Each side of a pallet shuttle has idle wheels beside its driven ones. This part carries one idle wheel and lets a fitter set its height, because welding and tread scatter would otherwise share the load badly. Distances count outward from the side plate's outer face.

- Side plate: 7.9 thick, with a plain 25 hole; its inside can be reached during assembly.
- Wheel: 35 wide with its own bearings, bore 20, inner ring 28.6 over its land, from 36 to 71. A 2 mm ring and a 42 cap follow outside.
- Height adjustable by about 1 mm up and down, and held for good.
- Wheel load up to 2.55 kN at 53.5.
- A lifting beam passes between 16 and 33; stay within 16 of the axis there.
- Dry, down to −30 °C.
- Yearly need: 1600.

Adjustment and support can share one piece if the part that enters the plate is off centre. The spigot, 24.8 mm in the 25 hole, sits 1 mm eccentric, so turning the stub moves the wheel up or down by up to 1 mm. Two flats 36 apart take a spanner.

It is turned from C45, with the spigot turned on its own axis and the flats milled. The spigot ends 0.5 mm short of the plate's inner face. A cap and M10 screw inside therefore pull the 44 mm collar hard against the plate, and friction keeps the setting.

The neck is 28 mm: it stays inside the beam's 16 mm limit and bears on the wheel's inner ring. Bending there, less the screw's hole, is 2550 × 42.5 / 2120 = 51 MPa. At the step to the 20 mm seat it is 2550 × 17.5 / 785 = 57 MPa, low for C45. The seat ends at 72, inside the ring, so the outer cap clamps the bearing and not the shaft.

The part in FreeCAD (millimetres):

```python
"""Stub axle. Carries an idle wheel on an eccentric spigot; a cap and screw inside the body draw its collar onto the side plate, and keep the setting."""

import FreeCAD as App
import Part
from FreeCAD import Vector

T8 = 7.94
TAP_DRILL = {3: 2.5, 4: 3.3, 5: 4.2, 6: 5, 8: 6.8, 10: 8.5}
PITCH = {3: 0.5, 4: 0.7, 5: 0.8, 6: 1, 8: 1.25, 10: 1.5}
LEAD_IN = 0.8  # chamfer on shaft ends and bores
SLIP = 0.02
SIDE_X = 429
TAB_PLAY = 0.2
TAB_SHORT = 0.5
WHEEL_W = 35
WHEEL_X = 482.5
WHEEL_IN, WHEEL_OUT = (WHEEL_X + way * WHEEL_W / 2 - SIDE_X for way in (-1, 1))
AXLE_END, AXLE_THREAD = WHEEL_OUT - 1, 24
SUPPORT_BORE = 20
STUB_HOLE, STUB_COLLAR, STUB_NECK = 25, (44, 8), 28
STUB_THROW = 1
STUB_FLATS = 36
SUPPORT_RING = (SUPPORT_BORE, 28, 2)  # DIN 988; it keeps the cap off the bearing's seal and outer ring
UP = Vector(0, 0, 1)


def turned(profile, x=0):
    """A round piece about the upright axis at x, from corners (diameter, z) of half its section."""
    points = [Vector(x + d / 2, 0, z) for d, z in profile]
    face = Part.Face(Part.makePolygon(points + points[:1]))
    return face.revolve(Vector(x, 0, 0), UP, 360)


def shaft_end(d, z, way):
    """The chamfered end of a shaft that lies toward way, from its face on."""
    return [(d - 2 * LEAD_IN, z), (d, z - way * LEAD_IN)]


def tapped_hole(d, z, way, thread, x=0):
    """A blind thread from z, in an end that lies toward way, with the tap drill's run-out and point beyond it."""
    core, deep = TAP_DRILL[d], thread + 3 * PITCH[d]
    return turned([(0, z), (d, z), (d, z - way * thread), (core, z - way * thread),
                   (core, z - way * deep), (0, z - way * (deep + 0.3 * core))], x)


STUB_START, STUB_END, STUB_SPIGOT = TAB_SHORT - T8, AXLE_END + SUPPORT_RING[2], STUB_HOLE - TAB_PLAY
STUB_OUTER = [*shaft_end(SUPPORT_BORE - SLIP, STUB_END, 1), (SUPPORT_BORE - SLIP, WHEEL_IN), (STUB_NECK, WHEEL_IN), (STUB_NECK, STUB_COLLAR[1] + 3),
              (STUB_NECK + 6, STUB_COLLAR[1]), STUB_COLLAR]

stub = turned([(0, STUB_END), *STUB_OUTER, (STUB_COLLAR[0], 0), (0, 0)])
flats = Part.makeBox(STUB_FLATS, 2 * STUB_COLLAR[0], STUB_END, Vector(-STUB_FLATS / 2, -STUB_COLLAR[0], 0))
stub = stub.common(flats)
spigot = turned([(0, STUB_START), *shaft_end(STUB_SPIGOT, STUB_START, -1), (STUB_SPIGOT, 0), (0, 0)], STUB_THROW)
stub = stub.fuse(spigot).removeSplitter()
stub = stub.cut(tapped_hole(10, STUB_END, 1, AXLE_THREAD))
stub = stub.cut(tapped_hole(10, STUB_START, -1, AXLE_THREAD, STUB_THROW))

result = stub
Part.show(result)
```
